In each leg of a walking mannequin, a short lever on the hip axis passes the knee's motion from an upper link to a pushrod. We need 400 a year.

The lever is fixed for good on a steel hub, 30 mm outside diameter and 25 mm long, which holds the bushes. Link and pushrod share one M8 bolt, 42 mm from the hip axis. Their ball joints sit on either side of the lever with 16 mm between the ball faces; their centre planes are 28 mm apart. The joints tilt a little, so their housings must not rub on the lever.

It rocks between 31° and 80° forward of vertical, inside a round window of 49 mm radius whose centre lies 5 mm ahead of the axis and 3 mm above it.

Walking loads stay under 100 N. If a dresser forces the knee to the end of its give, link and pushrod pull in opposite directions with 1.2 kN each.

The two rods pull in planes 28 mm apart, so the worst case twists the arm more than it bends it: 1.2 kN x 28 mm = 34 N m. That sets the thickness.

I use 10 mm S355, laser-cut. At the 18 mm wide tip the twist gives about 34,000 / (0.24 x 18 x 10²) = 79 MPa of shear, against roughly 200 at yield. 10 mm also leaves 3 mm on each side for a spacer, which keeps the joint housings off the lever as they tilt.

The outline is a 42 mm boss tapering to the round tip. The boss leaves nearly 6 mm of steel round the hub. The tip reaches 51 mm from the axis, and over the whole swing it stays more than 3 mm inside the window.

The hub goes into a 30.3 mm hole and is welded, which gives a permanent joint without a key. The bolt hole is drilled 8.2 mm after cutting. The lever is blackened once the hub is in.

CAD program (FreeCAD, mm):

```python
"""Idler lever."""

import math
import FreeCAD as App
import Part
from FreeCAD import Vector

IDLER_R = 42
IDLER_T = 10
IDLER_BOSS = 42
IDLER_TIP = 18
SLEEVE_BORE = 8.2
IDLER_HUB_D = 30
WELD_GAP = 0.3


def lever(root_d, tip, tip_d):
    """A tapered arm from a round root at the origin to a round tip, as a face."""
    reach, heading = math.hypot(*tip), math.atan2(tip[1], tip[0])
    spread = math.acos((root_d - tip_d) / 2 / reach)
    ways = [Vector(math.cos(heading + k * spread), math.sin(heading + k * spread), 0) for k in (-1, 1)]
    ahead = Vector(math.cos(heading), math.sin(heading), 0)
    centre = Vector(tip[0], tip[1], 0)
    roots = [way * (root_d / 2) for way in ways]
    tips = [centre + way * (tip_d / 2) for way in ways]
    outline = [
        Part.LineSegment(roots[0], tips[0]),
        Part.Arc(tips[0], centre + ahead * (tip_d / 2), tips[1]),
        Part.LineSegment(tips[1], roots[1]),
        Part.Arc(roots[1], ahead * (-root_d / 2), roots[0]),
    ]
    return Part.Face(Part.Wire([curve.toShape() for curve in outline]))


idler = lever(IDLER_BOSS, (IDLER_R, 0), IDLER_TIP).extrude(Vector(0, 0, IDLER_T))
idler = idler.cut(Part.makeCylinder((IDLER_HUB_D + WELD_GAP) / 2, IDLER_T + 2, Vector(0, 0, -1)))
idler = idler.cut(Part.makeCylinder(SLEEVE_BORE / 2, IDLER_T + 2, Vector(IDLER_R, 0, -1)))

result = idler
Part.show(result)
```
